- Sets and holds the height of a hinge block on an M22 x 2.5 post. One sits below the block and one above; both are turned by hand.
- Datum: the block's face, square to the post.
- The block's 22.5 mm hole is loose on the post. Its mouth is countersunk at 90 degrees to 26 mm, and the block must not shift sideways once clamped.
- When the clamp swings open, a rubber ring, 14 mm across, comes to rest against the side of an upper nut. Its axis is then 26 mm from the post's axis, and it touches from about 17 to 27 mm beyond the datum.
- The side must not chew the rubber.
- 2,400 a year.

The hole in the block has play, so the nut must centre as well as clamp. It ends in a 45 degree cone that enters the countersink by 1.5 mm and is 26 across at the block's face. Tightened from both sides, the two cones leave the block no room to slide.

The rubber ring fixes the outside: 26 less its 7 mm radius is 19, so the nut is 38 across. It is left smooth and round, and the stop works at any angle the nut happens to stop at.

The body reaches 25.5 mm beyond the block. That gives the ring about 8 mm of side to rest on, and the fingers a good grip. With the cone, the thread is 27 long.

Turning suits a round part with a thread and cone that must be true to each other; both are cut in one chucking. The material is free-cutting steel with yellow zinc.

CAD program (FreeCAD, mm):

```python
"""Height nut. z = 0 is the face of the pivot block."""

import FreeCAD as App
import Part
from FreeCAD import Vector

EDGE = 0.5  # usual chamfer
POST_D = 22
BLOCK_SINK_D = 26
NUT_SINK = 1.5
NUT_D, NUT_H, NUT_CONE = 38, 25.5, 4.5  # outside the block


def end_edges(piece):
    return [e for e in piece.Edges if isinstance(e.Curve, Part.Circle)]


nut = Part.makeCylinder(NUT_D / 2, NUT_H - NUT_CONE, Vector(0, 0, NUT_CONE))
nut = nut.makeChamfer(EDGE, end_edges(nut))
cone = Part.makeCone(
    BLOCK_SINK_D / 2 - NUT_SINK,
    BLOCK_SINK_D / 2 + NUT_CONE,
    NUT_SINK + NUT_CONE,
    Vector(0, 0, -NUT_SINK),
)
nut = nut.fuse(cone).removeSplitter()
hole = Part.makeCylinder(POST_D / 2, NUT_H + NUT_SINK + 2, Vector(0, 0, -NUT_SINK - 1))
nut = nut.cut(hole)

result = nut
Part.show(result)
```
